Keep a 6 g pouch cell from rattling in a pocket device that is shaken for fun and dropped from 1 m. The cell's front is taped to a circuit board; behind its 20 x 30 mm rear face there is a gap of 1.05 mm to the plastic back wall, which shrinks to 0.85 mm with the thickest cell. Measured from the middle of that face, the top end steps away from the wall beyond 11.5 mm, where the protection board lies. The push on the cell should stay below 10 N, spread over its flat middle. One goes into each device, 20,000 a year.

A pouch dislikes hard points, so the gap is filled with very soft adhesive urethane foam, cut on a steel-rule die and stuck to the wall.

Foam of 1.5 mm is squeezed by 30% in the 1.05 mm gap and by 43% with the thickest cell, so it always touches and still gives. The pad is 14 x 18 mm with R0.8 corners. It ends 9 mm above the middle, 2.5 mm short of the step at the protection board, and stays 3 mm inside the cell's long edges.

At 15 kPa over 252 mm² it pushes with 3.8 N. That is over 60 times the cell's weight of 0.06 N, so shaking does not lift the cell, and it is well under the 10 N allowed.

The part in build123d (millimetres):

```python
"""Cell pad."""

from build123d import *

CELL_PAD, CELL_PAD_T = (14.0, 18.0), 1.5
CUT_R = 0.8
size = CELL_PAD
thickness = CELL_PAD_T
opening = None

with BuildPart() as flat:
    with BuildSketch():
        RectangleRounded(*size, CUT_R)
        if opening:
            RectangleRounded(*opening, CUT_R / 2, mode=Mode.SUBTRACT)
    extrude(amount=thickness)

result = flat.part
```
